A breaker's contact spring is held compressed in a steel cup under a piston, and this part closes the cup over the piston against 1,880 N of preload. The cup's mouth is threaded M40 x 1.5, 12 mm deep, with a rim 46 across, and the piston's top should come to rest 11 below that rim; its 15.9 mm neck passes up through the middle and slides about 4 mm at every operation, and on opening the part pulls the piston along with a jerk. A nut above the neck stands 20 over the piston's top and moves with the piston, so this part comes about 4 nearer to it in use, and 4,500 are needed a year for dry indoor use.

The part is round, threaded and loaded in one direction only, so I turn it from free-cutting steel and zinc-plate it.

Its thread is drawn down until a 3 mm flange, 44 across, lies on the cup's rim. The body below the flange is 11 long, so the stop sets the piston's height, and with it the spring's preload, without measuring. A relief 3 mm wide under the flange lets the thread run out and the flange seat flat. About 7 mm of thread remains, nearly five turns of 40 mm diameter, which is ample for the preload and the jerk. Strength alone doesn't keep it from unscrewing, since the piston leaves the part at each closing and strikes it at each opening, so the thread takes threadlocker before it is drawn down.

The 16 mm bore guides the piston's neck with 0.1 of play. Total height is 14 mm, which leaves 6 to the nut. The stroke takes about 4 of that, so they don't meet.

A hexagon would need height that isn't there. Two 4 mm holes, 28 apart in the top face, take a pin spanner.

CAD program (build123d, mm):

```python
"""Gland. M40 x 1.5, drawn down on the cup's rim with a pin spanner; holds the contact spring's preload."""

from math import acos, sin, tan
from build123d import *

FRONT = (1, 0, 0)
RIGHT = (0, 1, 0)
UP = (0, 0, 1)
DOWN = (0, 0, -1)
GLAND_D, GLAND_T, GLAND_FLANGE, GLAND_BORE, GLAND_PINS, RELIEF = 40, 11, 3, 16, 28, 3


def at(point, way=UP, across=None):
    """A place with the piece's z along way and its x along across."""
    return Location(Plane(point, across or (RIGHT if way[0] else FRONT), way))


def outline(corners):
    """A face through corners (u, v) or (u, v, radius)."""
    if sum(a[0] * b[1] - a[1] * b[0] for a, b in zip(corners, corners[1:] + corners[:1])) < 0:
        corners = corners[::-1]
    points, runs, edges = [Vector(*c[:2]) for c in corners], [], []
    for k, (corner, here) in enumerate(zip(corners, points)):
        if len(corner) == 2:
            runs.append([here])
            continue
        back, on = (points[k - 1] - here).normalized(), (points[(k + 1) % len(points)] - here).normalized()
        half, r = acos(back.dot(on)) / 2, corner[2]
        runs.append([here + back * (r / tan(half)), here + (back + on).normalized() * (r / sin(half) - r), here + on * (r / tan(half))])
    for run, following in zip(runs, runs[1:] + runs[:1]):
        if len(run) == 3:
            edges.append(Edge.make_three_point_arc(*run))
        if (following[0] - run[-1]).length > 1e-6:
            edges.append(Edge.make_line(run[-1], following[0]))
    return Face(Wire(edges))


def turned(profile, mode=Mode.ADD):
    """Revolves (radius, height) corners about z."""
    revolve(Plane.XZ * outline(profile), Axis.Z, mode=mode)


def bosses(d, length, way, points, mode=Mode.ADD):
    with Locations(*[at(point, way) for point in points]):
        Cylinder(d / 2, length, align=(Align.CENTER, Align.CENTER, Align.MIN), mode=mode)


def holes(d, depth, way, points):
    bosses(d, depth, way, points, Mode.SUBTRACT)


def both(half):
    return -half, half


bore, r, neck, top = GLAND_BORE / 2, GLAND_D / 2, GLAND_D / 2 - 1.15, GLAND_T + GLAND_FLANGE
with BuildPart() as gland:
    turned([(bore, 0.5), (bore + 0.5, 0), (r - 1, 0), (r, 1), (r, GLAND_T - RELIEF), (neck, GLAND_T - RELIEF), (neck, GLAND_T), (22, GLAND_T), (22, top, 1.5), (bore, top)])
    holes(4, 5, DOWN, [(x, 0, top) for x in both(GLAND_PINS / 2)])

result = gland.part
```
